This plate closes the underside of a glazing robot's rear spine and holds the lower end of its steering tube. It lies between two upright spine plates, 94 mm apart inside. Measured from the steering axis, a cross plate meets its underside 360 to 370 mm ahead, and a tail plate stands 90 mm behind.

The steering tube's neck is 80 mm in diameter, with a 90 mm shoulder above the plate. A 20 mm stop peg for the steering fork sits 130 mm ahead of the axis. An 18 mm motor cable passes 185 mm ahead, in a grommet made for a 48 mm hole. Forces at the wheel push the tube against the plate with up to 9 kN in the plate's own plane. Sites are dusty and sometimes wet; 200 are needed a year.

The plate works in its own plane, so a flat piece of S235 is enough, laser-cut with all its holes and then welded in and powder-coated. It is 460 x 94 mm, which fills the space between the spine plates and runs from the front of the cross plate to the tail plate.

At 10 mm thick, the tube bears on it with 9000 / (80 x 10) = 11 MPa. The tube's hole leaves only 6.8 mm of plate at each side. That is acceptable because the long edges are welded to the spine plates, which take the force over right there. The holes for tube and peg are 0.4 mm over size, so both drop in before welding. The cable's hole keeps 20.8 mm of plate between itself and the peg's.

The model, in build123d:

```python
"""Belly plate. x runs to the rear from its front edge, with the steering axis at x = 370; its underside lies on z = 0.

SLAB_END, TAIL_X, STEER_X and CABLE_WAY_X are counted from the machine's front axle.
"""

import math
from collections import namedtuple
from build123d import *

WELD_GAP = 0.4  # a boss in its plate
SLAB_END = 1050
SPINE_Y, SPINE_T, CLOSER_T = 59, 12, 10
SPINE_IN = SPINE_Y - SPINE_T
TAIL_X = 1500
STEER_X = 1400
HEAD_TUBE_D = 90
CABLE_WAY, CABLE_WAY_X = 48, (1318, 1215)  # the hole's size; its x in another plate higher up, and in this one
PEG_D, PEG_R = 20, 130  # steering stop
Z = Vector(0, 0, 1)
Eye = namedtuple("Eye", "x y r")


def polar(r, degrees, centre=(0, 0)):
    return centre[0] + r * math.cos(math.radians(degrees)), centre[1] + r * math.sin(math.radians(degrees))


def bearing_of(a, b):
    return math.degrees(math.atan2(b[1] - a[1], b[0] - a[0]))


def outline(*corners):
    """A face from its corners, anticlockwise: (x, y), (x, y, corner radius), or an Eye that the outline wraps round."""
    runs = []
    for a, b in zip(corners, corners[1:] + corners[:1]):
        ra, rb = (c.r if isinstance(c, Eye) else 0 for c in (a, b))
        normal = bearing_of(a, b) - math.degrees(math.acos((ra - rb) / math.dist(a[:2], b[:2])))
        runs.append([Vector(*polar(ra, normal, a)), Vector(*polar(rb, normal, b))])
    ways = [(b - a).normalized() for a, b in runs]
    arcs = []
    for k, corner in enumerate(corners):
        if len(corner) == 3 and corner[2]:
            if not isinstance(corner, Eye):
                cut = corner[2] * math.tan(math.radians(ways[k - 1].get_angle(ways[k])) / 2)
                runs[k - 1][1] -= ways[k - 1] * cut
                runs[k][0] += ways[k] * cut
            arcs.append(k)
    edges = [Edge.make_line(a, b) for a, b in runs] + [Edge.make_tangent_arc(runs[k - 1][1], ways[k - 1], runs[k][0]) for k in arcs]
    return Face(Wire.combine(edges)[0])


def holes(d, *points):
    with Locations(*points):
        Hole(d / 2)


def block(size, place=(0, 0, 0), r=0, mode=Mode.ADD):
    """A block that stands on a place, with upright corners of radius r."""
    face = outline(*[(i * size[0] / 2, k * size[1] / 2, r) for i, k in ((-1, -1), (1, -1), (1, 1), (-1, 1))])
    with Locations(place):
        add(Solid.extrude(face, Z * size[2]), mode=mode)


def closer(length):
    """A closing plate between the spine's sides, along x from 0."""
    block((length, 2 * SPINE_IN, CLOSER_T), (length / 2, 0, 0))


THROAT_X = SLAB_END - 2 * CLOSER_T

with BuildPart() as plate:
    closer(TAIL_X - CLOSER_T - THROAT_X)
    holes(HEAD_TUBE_D - 10 + WELD_GAP, (STEER_X - THROAT_X, 0))
    holes(PEG_D + WELD_GAP, (STEER_X - PEG_R - THROAT_X, 0))
    holes(CABLE_WAY, (CABLE_WAY_X[1] - THROAT_X, 0))

result = plate.part
```
